Short wall of a box-shaped billiard base; two per table, 40,000 a year. Heights are from its lower edge.
- It stands between two side walls, 12 mm thick, whose inner faces are 560 mm apart. Their ends are flush with this wall's outer face, and the last 1 mm of each is a plastic lipping. The corners must stay square for years, and the sides can be drilled from outside.
- The billiard bed, 10 mm thick with its cloth, has its underside at 65 and must be held along this wall too.
- A football tier rests on the wall's top, at height 100, through a batten 400 mm long. A leaning player can put 500 N there.
- For storage the table is tipped upright, and this wall's lower inner edge comes to rest on two legs, each 15 mm thick, centred 270 mm either side of the middle. Most of the table's 27 kg swings with it.
- The outer face is in view. Dry rooms.

The wall is a 560 x 100 mm board of foil-faced MDF, 12 mm thick, routed with its inner face up. On the batten's length, 500 N presses with only 0.1 MPa, so strength doesn't set the thickness; the groove and the corner joints need it.

The bed's groove is 10.6 mm high and 5 mm deep, and runs out at both ends. It leaves 7 mm of board.

Each end takes a 3.5 mm screw at height 21, in a 2.5 mm pilot, and two glued 6 mm dowels at 48 and 88. All these holes are 24 mm deep and lie 6.5 mm from the outer face. There a dowel hole would break into the groove, so one dowel sits 14 mm below it and the other 9 mm above. The screw pulls the corner shut while the glue sets.

The lower edge stays plain and straight, so that both legs meet it together.

The model, in FreeCAD:

```python
"""Base end. It lies on its outer face, at z = 0; heights run along y, from the lower edge."""

import FreeCAD as App
import Part
from FreeCAD import Vector

LENGTH = 1066
WIDTH = 610
BOARD, BAND = 12, 1  # wall boards and the lipping on their edges
IN_L, IN_W = LENGTH - 2 * BOARD, WIDTH - 2 * BOARD
GROOVE_DEPTH, GROOVE_PLAY = 5, 0.6  # field and bed lie in grooves
FINE_PILOT = 2.5
FINE_DEPTH = 24
BASE_L, BASE_W, BASE_H = IN_L - 2, IN_W - 2, 100
BED_W = BASE_W - 2 * BOARD
BASE_SCREW_X, BASE_SCREW_UP = (BASE_L - BOARD - BAND) / 2, 21
PEG_UPS = (48, 88)
PEG_HOLE = 6.1
BED_UP, BED_T, CLOTH_T = 65, 9, 1


def end_holes(length, ys, z, d, depth):
    return [
        Part.makeCylinder(d / 2, depth, Vector(s * length / 2, y, z), Vector(-s, 0, 0))
        for s in (-1, 1)
        for y in ys
    ]


def groove(length, low, panel):
    """In a wall's inner face, for a panel that lies on the lower flank."""
    width = panel + GROOVE_PLAY
    return Part.makeBox(
        length, width, GROOVE_DEPTH, Vector(-length / 2, low, BOARD - GROOVE_DEPTH)
    )


wall = Part.makeBox(BED_W, BASE_H, BOARD, Vector(-BED_W / 2, 0, 0))
wall = wall.cut(groove(BED_W, BED_UP, BED_T + CLOTH_T))
for ups, d in (([BASE_SCREW_UP], FINE_PILOT), (PEG_UPS, PEG_HOLE)):
    wall = wall.cut(end_holes(BED_W, ups, BASE_L / 2 - BASE_SCREW_X, d, FINE_DEPTH))

result = wall
Part.show(result)
```
